A surgeon's armrest rises 100 mm on a lifting column inside a fixed hollow post. This part closes the space between post and armrest.

Datum: post axis, heights from the floor, armrest down.
- Post: 124 by 112 outside, corners 32, wall 3, top at z = 543.
- Armrest plate: underside at z = 625; it moves with the part.
- Lifting tube: 44 mm square, end at z = 622. Two M6 screws at x = ±12 come down through the plate into it and clamp the part between.
- Lifter's fixed case: 60 mm square, up to z = 525.
- 400 N passes from armrest to tube.
- At no height may a gap open for a finger.
- Wiped daily with disinfectant.
- 40 are needed a year.

Finger safety sets the shape. The head starts at z = 568, 25 mm above the post, and a skirt hangs from it into the post, down to z = 425. With the armrest fully up the skirt's end is at 525, still 18 mm inside the post. It has 0.6 mm clearance all round and a 2 mm wall, and it leaves ample room for the lifter's case.

The 25 mm are for a fingertip that lies on the post's rim. The head's lower edge stands 3.6 mm out from the skirt, and comes down toward that rim with the armrest. A head that started 2 mm above the post would hide the skirt, but it would crush the finger, which needs 23 mm more.

Above the post the head widens from 124 by 112 to 140 by 128, so it flows into the armrest. Its 3 mm roof is clamped between tube and plate. The 400 N therefore only squeezes it, and the walls carry nothing.

A wide head on a deep, narrower skirt, hollow throughout, would need a costly mould for 40 pieces a year. I print it in PA12 powder and paint it to match the post.

CAD program (build123d, mm):

```python
"""Post head."""

from collections import namedtuple
from build123d import *

UP = (0, 0, 1)
CUT = Mode.SUBTRACT
CAP = "ISO4762"
SUNK = "ISO10642"
CLEARANCE = {2: 2.4, 2.5: 2.9, 3: 3.4, 4: 4.5, 5: 5.5, 6: 6.6, 8: 9, 10: 11, 12: 13.5}
HEAD = {2: 3.8, 2.5: 4.5, 3: 5.5, 4: 7, 5: 8.5, 6: 10, 8: 13, 10: 16, 12: 18}
Bolts = namedtuple("Bolts", "kind m length way seats")


def grid(xs, ys, zs):
    return [(x, y, z) for x in xs for y in ys for z in zs]


def both(v, middle=0):
    return middle - v, middle + v


POST_SIZE = (124, 112)
POST_Z = (270, 535)
ARMREST_Z = (625, 678)
ARMREST_LIFT = (0, 100)
POST_GAP, POST_LAP = 0.6, 20
STOP_ASIDE = 43
STOP_Z = 650
STOP_SEAT = 40
LIFTER_TOP_BOLTS = Bolts(SUNK, 6, 20, UP, grid(both(12), [0], [ARMREST_Z[0] + 8]))


def slab(outline, z0, z1, r=0, plane=Plane.XY, mode=Mode.ADD):
    """Extrudes an outline from z0 to z1. A corner's third number is its radius; r serves the others."""
    with BuildSketch(plane.offset(z0)) as sketch:
        Polygon(*[p[:2] for p in outline], align=None)
        for x, y, radius in [(*p, r)[:3] for p in outline]:
            if radius:
                fillet(sketch.vertices().sort_by_distance((x, y, 0))[0], radius)
    return extrude(sketch.sketch, amount=z1 - z0, dir=plane.z_dir, mode=mode)


def corners(xs, ys):
    return [(xs[0], ys[0]), (xs[1], ys[0]), (xs[1], ys[1]), (xs[0], ys[1])]


def rod(d, start, end, at=(0, 0, 0), way=UP, mode=Mode.ADD):
    """A cylinder from start to end along way, at one point or at each of a list."""
    points = at if isinstance(at, list) else [at]
    return add([Solid.make_cylinder(d / 2, abs(end - start), Plane(origin=Vector(*p) + Vector(way) * min(start, end), z_dir=way)) for p in points], mode=mode)


def bore(d, start, end, at=(0, 0, 0), way=UP):
    return rod(d, start, end, at, way, CUT)


def clear(*sets, room=None):
    """Clearance holes, with countersinks, or counterbores that reach room above the seats."""
    for bolts in sets:
        bore(CLEARANCE[bolts.m], -bolts.length, 0, bolts.seats, bolts.way)
        if bolts.kind == SUNK:
            top = 2.24 * bolts.m / 2
            add([Solid.make_cone(top, bolts.m / 2, top - bolts.m / 2, Plane(origin=p, z_dir=-Vector(bolts.way))) for p in bolts.seats], mode=CUT)
        elif room:
            bore((HEAD[bolts.m] if bolts.kind == CAP else 1.9 * bolts.m) + 0.7, 0, room, bolts.seats, bolts.way)


def outline_face(outline, z=0, r=0, plane=Plane.XY):
    with BuildSketch(plane.offset(z)) as sketch:
        Polygon(*[p[:2] for p in outline], align=None)
        for x, y, radius in [(*p, r)[:3] for p in outline]:
            if radius:
                fillet(sketch.vertices().sort_by_distance((x, y, 0))[0], radius)
    return sketch.sketch.faces()[0]


def rounded(half, front, rear, r):
    return [(*p, r) for p in corners(both(half), (front, rear))]


def post_outline(grow=0):
    return rounded(POST_SIZE[0] / 2 + grow, -POST_SIZE[1] / 2 - grow, POST_SIZE[1] / 2 + grow, 32 + min(grow, 4))


stop = False

z0, z1 = POST_Z[1] + 33, ARMREST_Z[0]  # at the lowest the head stays 25 above the post's rim, clear of a finger
skirt = POST_Z[1] + 10 - ARMREST_LIFT[1] - POST_LAP
with BuildPart() as head:
    loft([outline_face(post_outline(grow), z) for grow, z in ((0, z0), (1, z1 - 30), (8, z1))])
    slab(post_outline(-3 - POST_GAP), skirt, z0)  # this skirt stays inside the post at every height, so that no gap opens for a finger
    slab(post_outline(-5.6), skirt, z0 + 3, mode=CUT)
    slab(post_outline(-3), z0 + 3, z1 - 3, mode=CUT)
    if stop:
        rod(STOP_SEAT, z1, STOP_Z, (STOP_ASIDE, 0, 0))
        bore(31, z1 - 3, STOP_Z - 4, (STOP_ASIDE, 0, 0))
        bore(22.3, z1, STOP_Z, (STOP_ASIDE, 0, 0))
    clear(LIFTER_TOP_BOLTS)

result = head.part
```
